- Ties the two side plates of a robot's arm together and keeps them parallel.
- The plates' inner faces are 53.16 apart; each plate is 3.42 thick and has a Ø4.5 hole at every tie.
- The ties are spread along the arm, from behind its pivot to 340 in front of it.
- One tie also carries a lamp, whose split clamp fits a 10 mm rod.
- Load: knocks from the side, and some 55 N at the arm's tip.
- Plates must come off singly, from outside.
- Outdoors, in view.
- 150 a year.

The lamp's clamp settles the diameter for one tie, and making all of them Ø10 means a single piece to stock. Bright 6061 bar already has that size, so the lathe only faces it to 53.16 and taps the ends; it is left bare.

The length is what matters here. Equal lengths keep the plates parallel, so both ends are faced square, with just a 0.4 chamfer that leaves most of the end as a seat.

Each end has its own M4 thread, 9 deep. One long bolt would be simpler, but then taking off one plate would free the other. An M4 × 10 screw through the plate reaches about 6.6 into the thread, so it clamps before it bottoms. Round the thread the wall is 3, and the middle stays solid.

The part in build123d (millimetres):

```python
"""Arm spacer."""

from math import radians, sin, tan
from build123d import *

T_ARM = 3.42
PITCH = {3: 0.5, 4: 0.7, 5: 0.8, 6: 1, 8: 1.25}
ARM_X = 30
ARM_IN = ARM_X - T_ARM
ARM_SPACER_D, ARM_SPACER_THREAD = 10, 9


def corner(a, b, c, r):
    """Start, middle and end of the arc of radius r that rounds the corner b."""
    u, v = (a - b).normalized(), (c - b).normalized()
    half = radians(u.get_angle(v)) / 2
    return b + u * (r / tan(half)), b + (u + v).normalized() * (r / sin(half) - r), b + v * (r / tan(half))


def outline(points, plane=Plane.XY):
    """A closed face through (x, y) or (x, y, corner radius)."""
    spots = [Vector(*p[:2]) for p in points]
    arcs = [corner(spots[k - 1], spots[k], spots[(k + 1) % len(spots)], p[2]) if len(p) > 2 and p[2] else (spots[k],) for k, p in enumerate(points)]
    edges = []
    for arc, following in zip(arcs, arcs[1:] + arcs[:1]):
        if len(arc) == 3:
            edges.append(Edge.make_three_point_arc(*arc))
        if (following[0] - arc[-1]).length > 1e-6:
            edges.append(Edge.make_line(arc[-1], following[0]))
    face = Face(Wire(edges))
    return plane * (face if face.normal_at().Z > 0 else -face)


def spun(points):
    """Revolves a half section of (radius, z) about Z."""
    return revolve(outline(points, Plane.XZ), Axis.Z)


def tapped(spots, d, face, depth, way=-1, plane=Plane.XY, pitch=None):
    """Blind threads from a face, over a core hole that is two pitches deeper and ends in the drill's point."""
    pitch = pitch or PITCH[d]
    core, floor = (d - pitch) / 2, depth + 2 * pitch
    section = [(0, 0), (d / 2, 0), (d / 2, depth), (core, depth), (core, floor), (0, floor + 0.6 * core)]
    plug = Solid.revolve(outline([(r, face + way * z) for r, z in section], Plane.XZ), 360, Axis.Z)
    add([plane.location * Pos(x, y) * plug for x, y in spots], mode=Mode.SUBTRACT)


ORIGIN = [(0, 0)]


def post_section(d, length, edge=0.4):
    return [(0, 0), (d / 2 - edge, 0), (d / 2, edge), (d / 2, length - edge), (d / 2 - edge, length), (0, length)]


with BuildPart() as p:
    spun(post_section(ARM_SPACER_D, 2 * ARM_IN))
    tapped(ORIGIN, 4, 0, ARM_SPACER_THREAD, 1)
    tapped(ORIGIN, 4, 2 * ARM_IN, ARM_SPACER_THREAD)

result = p.part
```
